In a robot's elbow, this wheel drives a reducer's hollow input sleeve and also carries the rear bearing of a separate shaft that runs through the sleeve. From the sleeve's shoulder, its 50 mm seat (bore 36) runs to 14 mm, the 25 × 37 × 7 bearing sits from 15 to 22 mm, and another wheel, turning at its own speed, begins at 24 mm; the shaft through the middle is 28 mm thick. The driving pinion has module 2, 24 teeth and a 16 mm face from −1 to 15 mm, on 84 mm centres, for a 2.5:1 reduction. Peak torque is 16 N m at up to 1,670 rpm in grease, and the yearly need is 100.

A 2.5:1 reduction on a 24-tooth pinion means 60 teeth, and (24 + 60) × 2 / 2 gives the 84 mm centres. The face is 14 mm, so the 16 mm pinion overlaps it on both sides. Tooth force is only 16 / 0.06 = 270 N.

There is no room for a key beside the sleeve's 36 mm bore, so the wheel is shrunk on. Its bore is 0.05 mm under size. That gives about 45 MPa and, at a friction of 0.12, some 270 N m of grip. At 150 °C the bore opens by 0.07 mm and slips over.

A 64 mm hub runs on to 22 mm and holds the bearing. Between the two seats stands a 1 mm web with a 34 mm hole, which is the bearing's shoulder and clears the shaft by 3 mm.

The wheel is turned, hobbed, case hardened and ground in both seats, so that teeth and bearing run true together.

The part in CadQuery (millimetres):

```python
"""Roll wheel. Shrunk on the roll reducer's input; its hub holds the bearing 6805 that carries the tube shaft's rear end."""

import math
import cadquery as cq

LEAD = 0.5  # lead-in chamfer of seats and spigots
SHRINK = {50: 0.05, 65: 0.08, 90: 0.09}  # interference of a shrink fit, by its diameter; a gear goes on at 150 C, under its temper
BACKLASH = 0.06  # off the teeth of each spur gear and spline


class Gear:
    def __init__(self, module, teeth, width):
        self.module = module
        self.teeth = teeth
        self.width = width

    @property
    def pitch_r(self):
        return self.module * self.teeth / 2

    @property
    def tip_r(self):
        return self.pitch_r + self.module


ROLL_WHEEL = Gear(2, 60, 14)
ROLL_WHEEL_BORE = 50
ROLL_HUB_L = 8


def polar(r, angle):
    return r * math.cos(angle), r * math.sin(angle)


def half_tooth(gear, r):
    """Half the angle that a 20 degree involute tooth takes up at radius r."""
    base = gear.pitch_r * math.cos(math.radians(20))
    roll = [math.acos(min(base / radius, 1)) for radius in (gear.pitch_r, r)]
    return (math.pi * gear.module / 2 - BACKLASH) / (2 * gear.pitch_r) + math.tan(roll[0]) - roll[0] - math.tan(roll[1]) + roll[1]


def spur(gear):
    """A spur gear's rim from z = 0 up, with a tooth on +x."""
    root = gear.pitch_r - 1.25 * gear.module
    step = 2 * math.pi / gear.teeth
    radii = [root + (gear.tip_r - root) * f for f in (0, 0.1, 0.3, 0.6, 1)]
    halves = [half_tooth(gear, r) for r in radii]
    rim = cq.Workplane("XY").moveTo(*polar(root, -halves[0]))
    for k in range(gear.teeth):
        up, down = ([polar(r, k * step + side * h) for r, h in zip(radii, halves)] for side in (-1, 1))
        rim = (
            rim.spline(up[1:], includeCurrent=True)
            .threePointArc(polar(gear.tip_r, k * step), down[-1])
            .spline(down[-2::-1], includeCurrent=True)
            .threePointArc(polar(root, (k + 0.5) * step), polar(root, (k + 1) * step - halves[0]))
        )
    return rim.close().extrude(gear.width)


end = ROLL_WHEEL.width + ROLL_HUB_L

result = (
    spur(ROLL_WHEEL)
    .union(cq.Workplane("XY").circle(64 / 2).extrude(end))
    .faces(">Z")
    .workplane()
    .cboreHole(34, 37, 7)
    .faces("<Z")
    .workplane()
    .hole(ROLL_WHEEL_BORE - SHRINK[ROLL_WHEEL_BORE], ROLL_WHEEL.width)
)
result = result.faces(">Z").edges(cq.selectors.RadiusNthSelector(0)).chamfer(LEAD)
result = result.faces("<Z").edges(cq.selectors.RadiusNthSelector(0)).chamfer(LEAD)
```
